- Closes the open ends of square frame tubes on a farm machine that lives in rain, mud and wash water.
- The tubes are 88.9 mm square outside. Walls are 4.8 or 7.9 mm, with outer corner radii of 9.5 or 15.9 mm.
- One cap must suit both walls, and ends that face up, sideways or backward.
- It carries no load beyond a knock or a boot.
- Some of these tubes are shut at the other end too when the cap goes on, and they get hot while it is being fixed.
- Eight a year.

A flat square of 3 mm mild steel is enough, since nothing loads it. I make it 85.9 mm across. That leaves a ledge of 1.5 mm all round on the tube's end, where a weld can run without standing proud of the sides. On the thinner tube the cap still rests on about 3.3 mm of wall.

The corners have a radius of 8 mm. They stay inside the thin tube's corners and stand about 1 mm over the thick one's, where the weld covers them.

A 4 mm hole in the middle lets hot air out. In a closed tube, air that expands would blow through the last of the molten weld. Once the tube is cool the hole has to be sealed, or rain gets in. Laser cutting makes outline and hole in one go, and the cap is painted with the frame.

CAD program (build123d, mm):

```python
"""Post cap."""

from collections import namedtuple
from build123d import *

T3 = 3.04
T5 = 4.76
Section = namedtuple("Section", "w h wall")  # h = 0: round; wall = 0: solid
SQ89 = Section(88.9, 88.9, T5)


def rectangle(w, h, centre=(0, 0)):
    return [Vector(*centre) + Vector(i * w / 2, j * h / 2) for i, j in ((-1, -1), (1, -1), (1, 1), (-1, 1))]


t = T3
outline = rectangle(SQ89.w - 3, SQ89.w - 3)
bores = [(0, 0, 4)]
r = 8
slots = ()
windows = ()

with BuildPart() as piece:
    with BuildSketch() as blank:
        if isinstance(outline, (int, float)):
            Circle(outline / 2)
        elif isinstance(outline, Sketch):
            add(outline)
        else:
            Polygon(*outline, align=None)
            if r:
                fillet(blank.vertices(), r)
        for x, y, d in bores:
            with Locations((x, y)):
                Circle(d / 2, mode=Mode.SUBTRACT)
        for x, y, d, travel, turn in slots:
            with Locations((x, y)):
                SlotCenterToCenter(travel, d, rotation=turn, mode=Mode.SUBTRACT)
        for window in windows:
            Polygon(*window, align=None, mode=Mode.SUBTRACT)
    extrude(amount=t / 2, both=True)

result = piece.part
```
